- Purpose: half of a ring that holds a 20 mm hose beside a robot's forearm. The ring must open, so that the hose can be laid in with both ends connected.
- Datum: the forearm's roll axis, with y across toward the hose and z away from the ring's parting plane.
- Forearm at the ring: a painted oval casting from y = -31 to y = 25, 57 mm high. It widens to 64 mm high 55 mm toward the elbow. 56 mm toward the wrist it is still 56 mm wide, and 58 mm high. It may not be drilled.
- Hose: its middle passes at y = 45, z = 0, along the forearm. It must slide and twist.
- The ring's other half is the mirror image of this one in z = 0.
- Load: up to 10 N from the hose, in any direction.
- The ring turns with the forearm close to a patient, so no sharp edges.
- 150 of this half are needed a year.

The inside must follow a cast oval that tapers, and the quantity is small. Powder-printed PA12 takes the forearm's own surface as its inner face without a tool, and the taper then keeps the ring from sliding toward the elbow. Toward the wrist the forearm hardly widens, so there the grip of the two screws beside it must hold the ring: 50 N in each presses each half on with 100 N, and at a friction of 0.2 the two halves hold 40 N against the hose's 10 N.

The band is 7 mm wide, with its outer edges rounded by 2 mm. Beside the forearm it leaves an eye about 24 mm long in y, so the 20 mm hose can move.

Rounding the band alone would leave sharp edges. The lugs at the outer ends stand 3 mm beyond the band, lugs and boss stand 2 mm out on each side of it, and the hose rubs on the eye's edges. So lugs, boss and eye are rounded by 1 mm, and so are both mouths of the way through the boss. The lugs are as wide as the boss, 11 mm, so that the rounding leaves a flat seat under nut and screw head.

Where the pockets cut into the band and into the wall beside the eye, no such round fits: a hexagon's corners reach out of the rounded wall, which thins to an edge beside them. These edges are broken by about 0.2 mm with a fine file after printing.

Three M2.5 screws join the halves, at y = -35, 29 and 62. The tips at the outer screw meet, so it is tightened first and shuts the eye without pinching the hose. Each half is cut back by 1 mm at the other two screws. That 2 mm slit lets them draw the ring on to a casting that comes out small.

Hexagonal pockets hold nuts or screw heads. The middle screw lies under the band, so its way in is a 6.2 mm bore through an 11 mm boss.

CAD program (build123d, mm):

```python
"""Lower hose guide. Half of the hose ring: it grips the forearm's waist and leaves an eye beside it."""

import functools
import math
from collections import namedtuple
from types import SimpleNamespace as Sizes
from build123d import *

FOREARM = 380  # from the elbow's axis to the wrist's
FOREARM_Y = 26  # the forearm's roll axis
ROLL_SEAM = 100  # from the elbow's axis to the end of the elbow housing
WRIST_Y = 46  # inner end of the forearm's barrel
SEAM = 2  # between the ends of two links
SPIGOT = 12  # of an output flange, in the next link
KEYED = 10  # one screw of a seam is so far off its pitch, and the link goes on in one position only
Plug = namedtuple("Plug", "name x y angle")  # on a drive board, whose +x lies under the high side of its cap
LIGHT = dict(rear="small", bearing=(15, 24, 5), shaft_seal=(21, 3), tube_seal=14, shaft_bore=10.6, nose=14, tube=(10, 0.8), bush=(11, 6), floor=7.5, brake_d=39, brake_pcd=33, post_pcd=47,
             post_screw=2.5, stud=4, board_d=54, ring_d=26, leads_r=19, leads_d=4.5, lead_d=1.3, leads_notch=(23, 5), bus_notch=(26.5, 7), bolts=8, spare=4, out_n=6, dowel=3, hub_d=21,
             plugs={"in": Plug("Wrist bus plug", 17, 9, 0), "on": Plug("Wrist bus plug", 17, -9, 0), "motor": Plug("Small motor plug", -11.5, -16, 90), "brake": Plug("Brake plug", -11.5, -6.5, 0)})
SIZE_14 = Sizes(name="14", gear_d=52, gear_flange=6, high=17, flange_d=66, case_flange=5, pcd=60, screw=3, long=16, short=10, case_d=54, out_d=42, out_pcd=24, out_screw=3,
                out_length=10, spigot_d=60, collar_d=67, radial=3, radial_at=[30 + 60 * k - KEYED * (k == 1) for k in range(6)], motor=(50, 8, 16, 35, 26), rim=1.2, stack_z=-9,
                bus="Small", bus_w=4.6, brake="Small", **LIGHT)
CAST_WALL = 4
CAST_STOCK = 2  # on each machined face
CORE_PRINT, CORE_R = 25, 2
LEDGE = 12  # the ring that a module is bolted to
PITCH_BARREL = Sizes(name="Wrist", d=72, seat=78, seat_tilt=9, top=94, tilt=9, size=SIZE_14)
ROLL_D = 72
BLEND = 5
FOREARM_ROWS = [(102, -10, 62, 72), (158, -7, 57, 64), (213, -5, 51, 57), (269, -10, 46, 58), (324, -22, 42, 63), (380, -27, 38, 64)]
GUIDE_AT, GUIDE_W, GUIDE_T, GUIDE_REACH = 213, 7, 5, 58  # the hose ring on the forearm; reach: from the roll axis to 1 mm beyond the eye's far end
UP = (Align.CENTER, Align.CENTER, Align.MIN)
CLEAR = {2.5: 2.9, 3: 3.4, 4: 4.5, 5: 5.5, 6: 6.6, 8: 9}


def sin(angle):
    return math.sin(math.radians(angle))


def cos(angle):
    return math.cos(math.radians(angle))


def tan(angle):
    return math.tan(math.radians(angle))


def around(count, start=0.0):
    return [start + 360 * k / count for k in range(count)]


def turn(outline, mode=Mode.ADD, at=Location(), radius=0):
    """Revolves an outline of (diameter, z) about z, into the part being built; radius rounds its corners."""
    section = Face(Wire.make_polygon([(d / 2, 0, z) for d, z in outline]))
    if radius:
        section = section.fillet_2d(radius, [v for v in section.vertices() if v.X > 0])
    add(Solid.revolve(section, 360, Axis.Z).moved(at), mode=mode)


def oval(centre, across, width, height):
    """An upright oval section."""
    points = [Vector(centre) + Vector(across) * width / 2 * cos(t) + Vector(0, 0, height / 2 * sin(t)) for t in around(16)]
    return Wire([Edge.make_spline(points, periodic=True, parameters=list(range(17)))])


def limb(rows, wall=0.0):
    return Solid.make_loft([oval((x, (y0 + y1) / 2, 0), (0, 1, 0), y1 - y0 - 2 * wall, height - 2 * wall) for x, y0, y1, height in rows])


Port = namedtuple("Port", "kind at d size")
Casting = namedtuple("Casting", "outside room ports")
ROLL_SOCKET = Plane((ROLL_SEAM + SEAM, FOREARM_Y, 0), (0, 1, 0), (1, 0, 0))
PITCH_END = Plane((FOREARM, WRIST_Y, 0), (-1, 0, 0), (0, -1, 0))


def cap_seat(b):
    return Pos(0, 0, b.seat) * Rot(0, -b.seat_tilt, 0)


def seat_depth(s):
    return s.high + s.case_flange


def ledge_bore(s):
    return max(s.board_d, s.case_d) + 1


def barrel_ports(b, at):
    return [Port("module", at.location, b.d, b.size), Port("cap", at.location * cap_seat(b) * Rot(180, 0, 0), b.d, b.size)]


def barrel(b, at):
    """A barrel as cast. at: its output end, z toward the cap and x toward the limb."""
    with BuildPart() as body:
        with Locations((0, 0, -CAST_STOCK)):
            Cylinder(b.d / 2, b.top + 20, align=UP)
        split(bisect_by=Plane(cap_seat(b)).offset(CAST_STOCK), keep=Keep.BOTTOM)
    return body.part.solid().moved(at.location)


def module_core(s, room_d):
    """The core's outline through a module's seat and ledge."""
    bore, ledge, depth = s.flange_d - 2 * CAST_STOCK, ledge_bore(s) - 2 * CAST_STOCK, seat_depth(s) - CAST_STOCK
    end = depth + CAST_STOCK + LEDGE
    return [(0, -CORE_PRINT), (bore - 4, -CORE_PRINT), (bore, 2 - CORE_PRINT), (bore, depth - 1.5), (ledge, depth), (ledge, end), (room_d, end + (room_d - ledge) / 4)]


def barrel_room(b, at):
    room_d, far = b.d - 2 * CAST_WALL, b.seat + b.d / 2 * tan(b.seat_tilt) + CORE_PRINT
    with BuildPart() as room:
        turn([*module_core(b.size, room_d), (room_d, far - 2), (room_d - 4, far), (0, far)], at=at.location, radius=CORE_R)
    return room.part.solid()


def barrel_nose(b, at):
    """The closed part of a barrel, which a limb's hollow must leave standing."""
    return Solid.make_cylinder(b.d / 2 - 0.7, seat_depth(b.size) + LEDGE + 1 + CORE_PRINT, at.offset(-CORE_PRINT))


def socket_core(s, at, length):
    bore = s.spigot_d - 2 * CAST_STOCK
    with BuildPart() as core:
        turn([(0, -CORE_PRINT), (bore - 4, -CORE_PRINT), (bore, 2 - CORE_PRINT), (bore, length), (0, length)], at=at.location)
    return core.part.solid()


def blended(body, *barrels, radius=BLEND):
    """A limb and its barrels as one, with a blend where they meet."""
    with BuildPart() as link:
        add(body)
        for one in barrels:
            add(one)
            fillet([e for e in link.edges() if e.distance_to(body.shell()) < 0.01 and all(one.shell().distance_to(e @ t) < 0.01 and body.shell().distance_to(e @ t) < 0.01 for t in (0.2, 0.7))], radius)
    return link.part.solid()


@functools.cache
def forearm_casting():
    rows = [(ROLL_SEAM + SEAM - CAST_STOCK, *FOREARM_ROWS[0][1:]), *FOREARM_ROWS[1:]]
    with BuildPart() as room:
        add(limb(rows, CAST_WALL))
        add([barrel_nose(PITCH_BARREL, PITCH_END), Solid.make_cylinder(ROLL_D / 2, SPIGOT + 1 + CORE_PRINT, ROLL_SOCKET.offset(-CORE_PRINT))], mode=Mode.SUBTRACT)
        add([barrel_room(PITCH_BARREL, PITCH_END), socket_core(SIZE_14, ROLL_SOCKET, SPIGOT + 3)])
    return Casting(blended(limb(rows), barrel(PITCH_BARREL, PITCH_END), radius=3), room.part.solid(),
                   [*barrel_ports(PITCH_BARREL, PITCH_END), Port("socket", ROLL_SOCKET.location, ROLL_D, SIZE_14)])


GUIDE_SCREWS = (FOREARM_ROWS[2][1] - FOREARM_Y - 4, FOREARM_ROWS[2][2] - FOREARM_Y + 4, GUIDE_REACH + 4)
GUIDE_LUG, GUIDE_SLIT = 5, 2
GUIDE_BOSS, GUIDE_WAY = 11, 6.2  # width of boss and lugs; the way to the middle screw, which passes the band
GUIDE_ROUND = 1  # on the edges of lugs, boss and eye


def make_lug(start, end, low):
    """A rounded lug, from start to end in y; its top is a screw's seat."""
    with BuildPart() as lug:
        with Locations((0, start, low)):
            Box(GUIDE_BOSS, end - start, GUIDE_LUG - low, align=(Align.CENTER, Align.MIN, Align.MIN))
        fillet(lug.edges(), GUIDE_ROUND)
    return lug.part.solid()


near, high = FOREARM_ROWS[2][1] - FOREARM_Y, FOREARM_ROWS[2][3]
middle, width = (near + GUIDE_REACH) / 2, GUIDE_REACH - near
with BuildPart() as half:
    with BuildSketch(Plane.YZ):
        with Locations((middle, 0)):
            SlotOverall(width + 2 * GUIDE_T, high + 2 * GUIDE_T - 2)
    extrude(amount=GUIDE_W / 2, both=True)
    fillet(half.faces().filter_by(Axis.X).edges(), 2)
    with BuildSketch(Plane.YZ) as eye:
        with Locations((middle, 0)):
            SlotOverall(width - 2, high - 4)
        with Locations((near + high / 2, 0)):
            Circle(high / 2 + 2.5, mode=Mode.SUBTRACT)
        fillet(eye.vertices().sort_by(Axis.X)[:2], 2)  # its two narrow corners
    extrude(amount=GUIDE_W, both=True, mode=Mode.SUBTRACT)
    fillet([e for face in half.faces().filter_by(Axis.X) for wire in face.inner_wires() for e in wire.edges()], GUIDE_ROUND)
    back, centre, tip = GUIDE_SCREWS
    with Locations((0, centre + GUIDE_W, 0)):  # at the slit the band ends inside the lugs, half way up them
        Box(2 * GUIDE_W, width, GUIDE_SLIT / 2 + GUIDE_LUG, align=(Align.CENTER, Align.MAX, Align.CENTER), mode=Mode.SUBTRACT)
    # The lugs at the slit reach into the forearm, which trims them
    add([make_lug(back - 4, back + 7, GUIDE_SLIT / 2), make_lug(centre - 7, centre + 4, GUIDE_SLIT / 2), make_lug(tip - 3.5, tip + 4, -GUIDE_LUG)])
    with Locations((0, centre, high / 2)):
        Cylinder(GUIDE_WAY / 2 + 0.3, 4 * GUIDE_T, mode=Mode.SUBTRACT)
    low, top = high / 2 - 2.5, high / 2 + GUIDE_T - 0.5  # the boss stands 0.5 out of the band at both ends
    turn([(GUIDE_WAY, low), (GUIDE_BOSS, low), (GUIDE_BOSS, top), (GUIDE_WAY, top)], at=Pos(0, centre, 0), radius=GUIDE_ROUND)
    add(forearm_casting().outside.moved(Pos(-GUIDE_AT, -FOREARM_Y)), mode=Mode.SUBTRACT)
    split(bisect_by=Plane.XY)
    with Locations([(0, y, 0) for y in GUIDE_SCREWS]):
        Cylinder(CLEAR[2.5] / 2, 2 * GUIDE_LUG, mode=Mode.SUBTRACT)
    with BuildSketch(Plane.XY.offset(GUIDE_LUG)):  # pockets for the nuts or the screws' heads; their edges in the band are broken by hand
        with Locations([(0, y) for y in GUIDE_SCREWS]):
            RegularPolygon(2.6, 6, major_radius=False)
    extrude(amount=high, mode=Mode.SUBTRACT)

result = half.part
```
